This part joins a robot's forearm to its tilting hand and houses the bevel gears between them. Datum: the wrist centre, x toward the tool.

- Rear, x = -268: the roll reducer's output, with a 130 mm spigot 5 high and 27 M8 threads on a 160 circle, in three groups of nine at 11.25°.
- A bevel-gear cartridge enters from there: 121 flange seated at x = -248, 96 pilot to x = -212, then 88. Four M5 screws on a 108 circle hold it.
- Right, y = -57: the tilt reducer, 84 spigot 6 high, M8 screws on a 102 circle.
- Left, y = 57: a bearing carrier, 60 spigot 20 long, six M6 on a 74 circle.
- A 78.5 mm bevel gear turns inside on the tilt axis.

The fork leaves 121 mm between its cheeks. At its full 125° tilt it passes 57 mm from the neck's axis. The load is 1,226 N, 0.58 m ahead of the centre; drive peaks reach 1,950 N m. Grease inside. 1,500 a year.

The body is a neck that runs into a cross barrel, both hollow and full of gears. I sand-cast it in ductile iron round cores. Both barrel ends are cut first, then the rear seat.

The neck is 108 mm outside, 3 mm inside the fork's sweep, and 94 inside. That leaves 7 mm of wall, and 3 mm round the cartridge. At x = -150 the payload bends it with 1,226 × 0.73 = 895 N m; over a section modulus of 52,700 mm³ that is 17 MPa.

The 3 mm to the fork lies between two raw sand castings, each of which can be 1 mm out, so at worst 1 mm is left. A 112 mm neck would have only 1 mm to start with, and the fork could strike it at full tilt. The 96 bore runs to x = -209, 3 mm past the end of the cartridge's pilot. If it ended level with the pilot, the cast step there could keep the flange off its seat.

The barrel is 124 mm across and 114 long, 3.5 mm clear of each cheek. Twelve M8 threads hold the tilt reducer, at 22.5° steps with a gap toward the neck. Screws there would break into the neck's bore.

The rear flange is 18 mm thick and faced on its front, so all 27 heads bear flat. Stepped bores take the spigot, the cartridge's flange and its pilot from one side, so they are cut together and run true.

The part in CadQuery (millimetres):

```python
"""Wrist body."""

import math
import cadquery as cq

FOREARM = 1730  # elbow to the wrist centre
STOCK, CREST_STOCK = 3, 6  # machining stock on castings, and how far the seats' cuts reach over their faces
LEAD_IN = 0.5
PITCH = {5: 0.8, 6: 1, 8: 1.25}
CLEAR = {8: 9}


def facing(way, x=0, y=0, z=0):
    """The plane through a point that looks along "+x", "-y" and so on; its first axis is x, or y if it looks along x."""
    normal = tuple(float(way[0] + "1") * (a == way[1]) for a in "xyz")
    return cq.Plane((x, y, z), (0, 1, 0) if way[1] == "x" else (1, 0, 0), normal)


def polar(r, angle):
    return r * math.cos(math.radians(angle)), r * math.sin(math.radians(angle))


def circle_of(pcd, count, start=0):
    return [polar(pcd / 2, start + 360 * k / count) for k in range(count)]


def groups_of(pcd, groups, count, step, start=0):
    return [polar(pcd / 2, start + 360 * g / groups + step * (k - (count - 1) / 2)) for g in range(groups) for k in range(count)]


def turned(profile, at):
    """The solid of revolution of the points (diameter, z) about the plane's normal."""
    section = cq.Plane(at.origin, at.xDir, at.xDir.cross(at.zDir))
    return cq.Workplane(section).polyline([(d / 2, z) for d, z in profile]).close().revolve(360, (0, 0, 0), (0, 1, 0))


def drilled(at, points, d, depth, above=0):
    """Like holes from a face; above is the metal that stands over the face at these holes."""
    return cq.Workplane(at).workplane(offset=above).pushPoints(points).circle(d / 2).extrude(-(depth + above))


def tapped(at, points, d, depth, above=0):
    """Threaded holes, with the core drilled three pitches deeper."""
    core = round(d - PITCH[d] + 0.01, 1)
    return drilled(at, points, d, depth, above).union(drilled(at, points, core, depth + 3 * PITCH[d]))


def seat(at, face, steps, fits=(0,)):
    """A face, machined to the diameter "face", and stepped bores (diameter, depth) under it; fits are the steps that take a lead-in."""
    profile, z = [(0, CREST_STOCK), (face, CREST_STOCK), (face, 0)], 0
    for k, (d, depth) in enumerate(steps):
        profile += [(d + 2 * LEAD_IN, z), (d, z - LEAD_IN), (d, -depth)] if k in fits else [(d, z), (d, -depth)]
        z = -depth
    return turned([*profile, (0, z)], at)


NOSE = 1400
J4_OUTPUT = 62
J4_OUTPUT_BOLTS = groups_of(160, 3, 9, 11.25)
BODY_SIDE = 57
J5_OUTPUT_BOLTS = groups_of(102, 1, 12, 22.5)
NECK_FOOT, NECK_FLANGE, BARREL = NOSE + J4_OUTPUT - FOREARM, 18, 124
NECK_AT, CARTRIDGE_SEAT = facing("-x", NECK_FOOT), 20
CARTRIDGE_SCREWS, CARRIER_SCREWS = circle_of(108, 4, 45), circle_of(74, 6, 30)
SCREW_LAND, LAND_WIDTH = 146, 12  # the flange is faced down to this diameter, under the heads of the output screws


def body_outside():
    front, pads = NECK_FOOT + NECK_FLANGE + STOCK, NECK_FOOT - 2.5
    neck = (
        cq.Workplane("XZ")
        .moveTo(front + 1, 71)
        .lineTo(front - 1.5, 98)
        .lineTo(NECK_FOOT - STOCK, 98)
        .lineTo(NECK_FOOT - STOCK, 0)
        .lineTo(-20, 0)
        .lineTo(-20, 54)
        .lineTo(-150, 54)  # the neck passes 3 inside the fork's sweep
        .threePointArc((-205, 59), (front + 8, 66))
        .close()
        .revolve(360, (0, 0, 0), (1, 0, 0))
    )
    barrel = cq.Workplane("XZ").circle(BARREL / 2).extrude(BODY_SIDE + STOCK, both=True)
    pad_outline = cq.Sketch().rect(front - pads, 216).vertices().fillet(2).reset()
    jig_pads = cq.Workplane("XY", origin=((front + pads) / 2, 0, 0)).placeSketch(pad_outline).extrude(56, both=True, taper=1.1)
    return neck.union(barrel).union(jig_pads)


def body_cores():
    neck = turned([(0, NECK_FOOT - 40), (116, NECK_FOOT - 40), (116, NECK_FOOT + CARTRIDGE_SEAT - STOCK), (90, NECK_FOOT + CARTRIDGE_SEAT - STOCK), (90, NECK_FOOT + 55), (94, NECK_FOOT + 58), (94, -45), (84, -40), (84, -10), (0, -10)], facing("+x"))
    return [neck, turned([(0, -95), (79, -95), (79, 30), (54, 30), (54, 90), (0, 90)], facing("+y"))]


body = body_outside()
for core in body_cores():
    body = body.cut(core)

body = body.cut(
    cq.Workplane("YZ", origin=(NECK_FOOT + NECK_FLANGE, 0, 0)).circle(128).circle(SCREW_LAND / 2).extrude(LAND_WIDTH)
)

# rear
body = (
    body.cut(seat(NECK_AT, 256, ((130.05, 6), (122, CARTRIDGE_SEAT), (96, 59)), (0, 2)))
    .cut(tapped(facing("-x", NECK_FOOT + CARTRIDGE_SEAT), CARTRIDGE_SCREWS, 5, 10))
    .cut(drilled(NECK_AT, [(y, -z) for y, z in J4_OUTPUT_BOLTS], CLEAR[8], NECK_FLANGE + STOCK + 1))
)

# right
right = facing("-y", y=-BODY_SIDE)
body = body.cut(seat(right, 140, ((84.05, 8), (83, 31)))).cut(tapped(right, J5_OUTPUT_BOLTS, 8, 17))

# left
left = facing("+y", y=BODY_SIDE)
body = body.cut(seat(left, 140, ((60, 28),))).cut(tapped(left, CARRIER_SCREWS, 6, 12))

# jig pads
for way, y in (("-y", -107), ("+y", 107)):
    body = body.cut(tapped(facing(way, NECK_FOOT + 10, y, 0), [(0, -45), (0, 45)], 6, 9, above=2))

# a witness is a spot that stands opposite its fellow on the other side of a joint when that axis is at zero
for at in (facing("+y", NECK_FOOT + 6, 108), facing("+z", 0, 52, BARREL / 2)):
    body = body.cut(drilled(at, [(0, 0)], 3, 3, above=1))

result = body
```
